A gripper's jaw slides on a short profile rail along the side of a steel box beam, and the rail needs something to be screwed to. The beam's side is 80 mm high with a 3 mm wall and 6 mm corner radii. The rail is 160 mm long and 23 mm wide, and sits at mid-height; its three M6 screws, at the middle and 60 mm to each side, reach 7 mm beyond the rail's foot. Gripping loads the rail with up to 0.19 kN·m in the horizontal plane, and half of a 100 kg load hangs on it. Each gripper has two such rails, which makes 120 of these parts a year.

The beam's 3 mm wall would hold an M6 screw by only three turns of thread, while the outer screws see about 190 / 0.12 = 1.6 kN from gripping. So I weld a plate to the beam and tap that.

It is 10 mm thick. The screws use 7 mm of thread and end 3 mm short of the beam, so they can't bottom on its wall. The three threads go right through, which is easier to tap and to clean.

At 160 x 50 mm the plate supports the rail over its full length, and leaves 9 mm of flat beam wall above and below for the weld. S355 welds readily, and a laser cuts the outline with 4 mm corners.

The part in CadQuery (millimetres):

```python
"""Way pad."""

import cadquery as cq

WAY_L = 160
WAY_SCREWS = (-60, 0, 60)
WAY_PAD = (WAY_L, 50, 10)

size = WAY_PAD
tap = 6
corner = 4

plate = (
    cq.Workplane("XY")
    .box(*size, centered=(True, True, False))
    .edges("|Z")
    .fillet(corner)
    .faces(">Z")
    .workplane(origin=(0, 0, size[2]))
    .pushPoints([(x, 0) for x in WAY_SCREWS])
    .hole(tap)
)

result = plate
```
